Equipment in a 12U wall cabinet screws to four upright rails, and this one serves at the front left and, turned round, at the rear right. Datum: the rack's middle plane, the mounting face, and the middle level of the channels behind.

The rail must:
- follow IEC 60297: cage-nut squares of 9.5 mm after coating, three per 44.45 mm unit, in a column 232.55 mm from the middle plane, with 225 mm or more left clear;
- centre its 12 units 6 mm below the datum level;
- bolt against channel faces 269 mm from the middle plane, at levels −195, 0 and +195 mm, with the bolts 22 mm behind the mounting face; at the rear right only the outer two levels exist;
- take M6 carriage bolts with 6.4 mm square necks, and slide when they are loose;
- carry 150 N, a quarter of 60 kg;
- resist damp air.

3,000 are needed a year.

An angle does the work with one bend: one leg faces the equipment, the other lies on the channels. I choose 2 mm DC01. The load is small, at most 75 N per bolt where only two levels exist, but the strip beside the squares needs some substance.

That strip sets the edge. The rail's face starts 225.5 mm from the middle, which keeps the clear width, and leaves 2.2 mm beside the holes, just over one thickness.

The 36 squares and three bolt holes repeat, so a turret punch makes them with few tools. Squares are punched at 9.7 mm, because the powder takes 0.2 mm. The bolt holes are 7 mm squares, so the bolt necks can't turn while the nuts are tightened. The side leg is 40 mm deep, with the bolts at 22 mm. At 548 mm the rail is a little longer than the 533.4 mm of rack space.

The part in CadQuery (millimetres):

```python
"""Left rail."""

import cadquery as cq

COAT = 0.2  # what powder takes from a cut-out
U, UNITS, U_HOLES, SQUARE, COLUMNS, CLEAR = 44.45, 12, (6.35, 22.225, 38.1), 9.5, 465.1, 451
RACK_Z = -6  # middle of the 12 units, from the datum level
RAIL_L = 548
RAIL_X = 269
RAIL_T = 2
RAIL_SIDE = 40
RAIL_SCREW = 22
CHANNEL_Z = 195
SLOT_W = 7
LEVELS = {-1: (-CHANNEL_Z, 0, CHANNEL_Z), 1: (-CHANNEL_Z, CHANNEL_Z)}  # channels, left and right

hand = -1

t = RAIL_T
post = (
    cq.Workplane("XY")
    .polyline([
        (hand * CLEAR / 2, 0),
        (hand * RAIL_X, 0),
        (hand * RAIL_X, RAIL_SIDE),
        (hand * (RAIL_X - t), RAIL_SIDE),
        (hand * (RAIL_X - t), t),
        (hand * CLEAR / 2, t),
    ])
    .close()
    .extrude(RAIL_L / 2, both=True)
    .edges(cq.selectors.NearestToPointSelector((hand * (RAIL_X - t), t, 0)))
    .fillet(t)
    .edges(cq.selectors.NearestToPointSelector((hand * RAIL_X, 0, 0)))
    .fillet(2 * t)
)

squares = (
    cq.Workplane("XZ")
    .pushPoints([
        (hand * COLUMNS / 2, RACK_Z + z - U / 2 + (n - (UNITS - 1) / 2) * U)
        for n in range(UNITS)
        for z in U_HOLES
    ])
    .rect(SQUARE + COAT, SQUARE + COAT)
    .extrude(-t)
)
slots = (
    cq.Workplane("YZ", origin=(hand * RAIL_X, 0, 0))
    .pushPoints([(RAIL_SCREW, z) for z in LEVELS[hand]])
    .box(SLOT_W, SLOT_W, 2 * t)
)

result = post.cut(squares).cut(slots)
```
